Wanted: the blade of a rotary mower that cuts 550 mm wide in rough grass, with stones and stumps. It turns clockwise, seen from above, at 3,000 rpm.

Datum: the hub's lower face, on the axis.
- Hub face: 64 mm across. The 25 mm shaft stands 3 mm out of it as a pilot, and two 4 mm drive pins stand 4 mm out, 25 mm to each side.
- From below, a washer 60 mm across and 6 mm thick and a bolt head 6.4 mm high hold the blade. They must not drag through the stubble.
- The deck's skirts stand 562 mm apart inside and end 22 mm below the datum. The cut must lie above their edges.
- Above, a belt cover comes down to 21 mm over the datum.
- The blade also has to lift the grass before cutting it.
- It is resharpened by the user. 500 a year.

A flat blade would leave washer and bolt head, 12.4 mm together, under the cut. So the middle is raised by 13 mm, and no more, since spinning tries to pull that crank straight. Each arm outside it has about 0.41 kg at a radius of 187 mm, which pulls with 7.5 kN. Times 13 mm, that is 97 N m on 60 × 4² / 6 = 160 mm³: 610 MPa, and 31 more from the pull itself.

Mild steel would bend, so I take 42CrMo4, 4 mm thick. It is laser-cut and bent soft over 10 mm radii, then hardened and tempered to 46 HRC, tough enough for stones.

The cut then lies 17 mm below the hub, 5 above the skirts' edges. The tips' corners run on the full 550 mm. Each end has a 128 mm edge, ground at 25 degrees from above. Behind it a wing turns up by 28 degrees to lift the grass; a 6 mm radius eases the corner at its root.

The part in FreeCAD (millimetres):

```python
"""Blade. The origin is on the axis at the height of the cut, 17 mm below the hub's lower face; z points up."""

import FreeCAD as App
import Part
from FreeCAD import Vector
from math import cos, radians, sin, tan

SIDES = (-1, 1)
Z = Vector(0, 0, 1)
PLATE = 4
CRANK_D = 25
CUT = 550
BLADE_WIDTH = 60
BLADE_EDGE = 130
BLADE_BEVEL = 25
BLADE_CRANK, BLADE_RAMP, BLADE_BEND = 13, (45, 85), 10  # raised only until the fixing lies above the cut, as spinning pulls a crank straight
WING_ENDS, WING_ROOT, WING, WING_ANGLE = (185, 264), 34, 26, 28  # turned up behind each edge, to lift the grass
WING_RELIEF, WING_FILLET = 7, 6  # the trailing edge runs into each wing by a round relief
DRIVE_PIN_X = 25
DRIVE_PIN = (4, 12)


def outline(corners):
    """A face through corners (u, v), or (u, v, radius) where one is rounded."""
    spots, ends, edges = [Vector(c[0], c[1], 0) for c in corners], [], []
    for k, (corner, spot) in enumerate(zip(corners, spots)):
        if len(corner) < 3:
            ends.append((spot, spot, spot))
            continue
        back, on = (spots[k - 1] - spot).normalize(), (spots[(k + 1) % len(spots)] - spot).normalize()
        half = back.getAngle(on) / 2
        reach = corner[2] / tan(half)
        middle = spot + (back + on).normalize() * (corner[2] / sin(half) - corner[2])
        ends.append((spot + back * reach, middle, spot + on * reach))
    for a, b in zip(ends, ends[1:] + ends[:1]):
        if (a[2] - a[0]).Length > 1e-6:
            edges.append(Part.Arc(*a).toShape())
        if (b[0] - a[2]).Length > 1e-6:
            edges.append(Part.LineSegment(a[2], b[0]).toShape())
    return Part.Face(Part.Wire(edges))


def folded(line, t, radius=None):
    """The section of a folded sheet, which lies on the left of the line."""
    spots, r = [Vector(p[0], p[1], 0) for p in line], radius or t
    lefts = [Z.cross((b - a).normalize()) for a, b in zip(spots, spots[1:])]
    near, far = [line[0]], [tuple(spots[0] + lefts[0] * t)[:2]]
    for spot, a, b in zip(spots[1:], lefts, lefts[1:]):
        inner = spot + (a + b) * (t / (1 + a.dot(b)))
        radii = (r + t, r) if a.cross(b).z > 0 else (r, r + t)
        near.append((spot.x, spot.y, radii[0]))
        far.append((inner.x, inner.y, radii[1]))
    return outline([*near, line[-1], tuple(spots[-1] + lefts[-1] * t)[:2], *far[::-1]])


CUTTING_EDGE = [(CUT / 2 - BLADE_EDGE - 30, -BLADE_WIDTH / 2 - 12), (CUT / 2 - BLADE_EDGE, -BLADE_WIDTH / 2), (CUT / 2 + 5, -BLADE_WIDTH / 2)]


def blade_blank():
    half, (low, high) = BLADE_WIDTH / 2, BLADE_RAMP[::-1]
    tip = round((CUT ** 2 / 4 - half ** 2) ** 0.5, 1)
    end = [(low + 10, -half), (tip, -half), (tip, 0), (WING_ENDS[1], WING_ROOT - 6), (WING_ENDS[1], WING_ROOT - 4), (WING_ENDS[0], WING_ROOT - 4),
           (WING_ENDS[0], half - WING_RELIEF, WING_FILLET), (low + 10, half)]
    wing = folded([(0, 0), (WING_ROOT, 0), (WING_ROOT + WING * cos(radians(WING_ANGLE)), WING * sin(radians(WING_ANGLE)))], PLATE, BLADE_BEND)
    wing = wing.extrude(Z * (WING_ENDS[1] - WING_ENDS[0]))
    wing.Placement = App.Placement(Vector(WING_ENDS[0], 0, 0), App.Rotation(Vector(1, 1, 1), 120))
    arm = outline(end).extrude(Z * PLATE).fuse(wing).removeSplitter()

    blade = folded([(-low - 10, 0), (-low, 0), (-high, BLADE_CRANK), (high, BLADE_CRANK), (low, 0), (low + 10, 0)], PLATE, BLADE_BEND)
    blade = blade.extrude(Z * BLADE_WIDTH)
    blade.Placement = App.Placement(Vector(0, half, 0), App.Rotation(Vector(1, 0, 0), 90))
    blade = blade.multiFuse([arm, arm.rotated(Vector(0, 0, 0), Z, 180)]).removeSplitter()

    depth = BLADE_CRANK + PLATE + 1
    holes = [Part.makeCylinder(CRANK_D / 2 + 0.15, depth)]
    holes += [Part.makeCylinder(DRIVE_PIN[0] / 2 + 0.2, depth, Vector(s * DRIVE_PIN_X, 0, 0)) for s in SIDES]
    return blade.cut(holes)


def bevel_cutter(corners, height):
    """A prism on clockwise corners that widens upwards at the angle of the bevel."""
    spots = [Vector(x, y, 0) for x, y in corners]
    lefts = [Z.cross((b - a).normalize()) for a, b in zip(spots, spots[1:] + spots[:1])]
    spread = height / tan(radians(BLADE_BEVEL))
    top = [spot + (lefts[k - 1] + lefts[k]) * (spread / (1 + lefts[k - 1].dot(lefts[k]))) + Z * height for k, spot in enumerate(spots)]
    return Part.makeLoft([Part.makePolygon(p + p[:1]) for p in (spots, top)], True, True)


bevel = bevel_cutter([*CUTTING_EDGE, (CUTTING_EDGE[2][0], -BLADE_WIDTH), (CUTTING_EDGE[0][0], -BLADE_WIDTH)], PLATE + 1)

result = blade_blank().cut([bevel, bevel.rotated(Vector(0, 0, 0), Z, 180)])
Part.show(result)
```
